Inside a square vertical housing, a cross plate steadies the lower end of a lead screw and stops the carriage at the bottom of its stroke. Datum: housing front y = 0, centre of the carriage's rib x = 0, stop face z = 0, looking up.

- Screw axis: (14.5, 27.5). A bought bush, 10 outside and 6 long, is pressed in there.
- Housing walls: inner faces at x = -12, x = 33 and y = 46. The corner at (33, 46) is filled by 4.5 at 45°, the one at (33, 3) by 10.
- M3 screws come through the right wall at y = 20.5 and 34.5, and through the rear wall at x = -5, all at z = -4. They reach 5 mm past the walls' inner faces.
- The carriage's rib lands on the stop face within x = ±3.5, y = 4 to 13.5, with up to 100 N from a stalled motor.

The plate slides in from the open end of the housing. Quantity: 400 a year.

Two jobs meet in this plate: a true bore for the bush, and a face that takes a blow. A milled plate of 6061-T6 does both, bored in the same set-up as its outline.

It is 8 thick. That gives the M3 threads in its edges 2.5 mm of metal above and below, and holds the whole 6 mm bush in a 10 mm through bore.

The right and rear edges lie against the housing walls, which position the bore. Two corners are bevelled to pass the filled corners of the housing as the plate slides in. The left edge stops 3 mm short of its wall.

The front edge is at y = 10, so the rib lands on 7 x 3.5 mm. At 100 N that is 4 MPa, far below what the alloy bears. Three screws, two from the side and one from the rear, draw it against both walls.

CAD program (CadQuery, mm):

```python
"""Z bearing plate. Here z = 0 is the housing's lower end, and the stop face lies at z = 90."""

import cadquery as cq

PITCH = {3: 0.5, 4: 0.7, 5: 0.8, 6: 1, 6.35: 0.907, 12: 1.5}
CORE = {3: 2.5, 4: 3.3, 5: 4.2, 6: 5, 6.35: 5.5, 12: 10.5}
BUSH_D = 10
Z_TRAVEL = 125
Z_LEFT = -15
Z_SIDE = 51
Z_WALL = 3
Z_BACK = 46
Z_RIGHT = Z_LEFT + Z_SIDE
Z_SCREW_AT = (14.5, 27.5)
PLATE_T = 8
BLADE_BACK = 9
RIB_BOTTOM = 215
PLATE_LEVEL = RIB_BOTTOM - Z_TRAVEL - PLATE_T / 2


def drill(part, face, points, d, depth):
    """Holes into a face that looks along the workplane's normal."""
    return part.copyWorkplane(face).pushPoints(points).hole(d, depth)


def thread(part, face, points, m, depth):
    part = drill(part, face, points, m, depth)
    return drill(part, face, points, CORE[m], depth + 2 * PITCH[m])


def tap(part, face, points, m, length, grip):
    return thread(part, face, points, m, length - grip + 1.5 * PITCH[m])


def make_z_plate(level):
    """A cross plate inside the housing, its mid-plane at level; the carriage's rib lands on its front edge."""
    plate = (
        cq.Workplane("XY", origin=(0, 0, level))
        .polyline([
            (-9, BLADE_BACK + 1),
            (Z_RIGHT - Z_WALL - 4, BLADE_BACK + 1),
            (Z_RIGHT - Z_WALL, BLADE_BACK + 5),
            (Z_RIGHT - Z_WALL, Z_BACK - 5),
            (Z_RIGHT - Z_WALL - 5, Z_BACK),
            (-9, Z_BACK),
        ])
        .close()
        .extrude(PLATE_T / 2, both=True)
    )

    # Plate side screw
    side = cq.Workplane("YZ", origin=(Z_RIGHT - Z_WALL, Z_SCREW_AT[1], level))
    plate = tap(plate, side, [(-7, 0), (7, 0)], 3, 8, Z_WALL)

    # Plate rear screw
    rear = cq.Workplane("ZX", origin=(-5, Z_BACK, level))
    return tap(plate, rear, [(0, 0)], 3, 10, Z_SIDE - Z_BACK)


plate = make_z_plate(PLATE_LEVEL)
top = cq.Workplane("XY", origin=(0, 0, RIB_BOTTOM - Z_TRAVEL))
plate = drill(plate, top, [Z_SCREW_AT], BUSH_D, PLATE_T)

result = plate
```
